An electrical cabinet needs its back and both sides closed. It stands on a base plate 1,330 mm wide and 600 mm deep, whose top is the datum. A roof sheet of the same size lies 987 mm above it. At the front, an 8 mm thick door frame fills the full width between base and roof. All inner equipment hangs on a separate plate welded to the base, so the walls carry only the roof and its cables. Two cabinets stand side by side, 10 mm apart, in a dry hall, and two sets of walls are needed a year.

Back and sides are one sheet, folded twice. Three separate panels would need two more upright welds, each 987 mm long, which would pull thin sheet out of shape and need dressing before paint.

I use 3 mm DC01, which folds cleanly at a 4 mm inside radius and is stiff enough for walls that carry only a roof. The sheet is laser-cut about 2,500 mm long and 987 mm high.

Folded, it is 1,330 mm wide, flush with the base. The sides are 592 mm deep, so the 8 mm door frame completes the 600 mm. There are no holes: cables enter through the roof, which keeps the walls plain and lets the same piece serve both cabinets. It is welded to base, frame and roof, then painted.

The part in FreeCAD (millimetres):

```python
"""Cabinet wrapper. Its mid-height is z = 0, so the base plate's top lies at z = -493.5."""

import FreeCAD as App
import Part
from FreeCAD import Vector

SHEET_T = 3
SHEET_BEND = 4
CABINET_W = 1330
CABINET_D = 600
CABINET_H = 1000


def block(x, back, front, length, radius):
    """A block about x = 0 and z = 0, with its two upright back edges rounded."""
    box = Part.makeBox(2 * x, back - front, length, Vector(-x, front, -length / 2))
    edges = [e for e in box.Edges
             if abs(e.CenterOfMass.y - back) < 1e-4 and abs(abs(e.CenterOfMass.x) - x) < 1e-4
             and abs(e.CenterOfMass.z) < 1e-4]
    return box.makeFillet(radius, edges)


def channel(x, back, front, length):
    """Sheet folded twice, along z and open toward -y."""
    outside = block(x, back, front, length, SHEET_BEND + SHEET_T)
    inside = block(x - SHEET_T, back - SHEET_T, front, length, SHEET_BEND)
    return outside.cut(inside)


PLINTH_T = 10
FRAME_T = 8
WRAPPER_H = CABINET_H - PLINTH_T - SHEET_T


def make_cabinet_wrapper():
    return channel(CABINET_W / 2, CABINET_D / 2, FRAME_T - CABINET_D / 2, WRAPPER_H)


result = make_cabinet_wrapper()
Part.show(result)
```
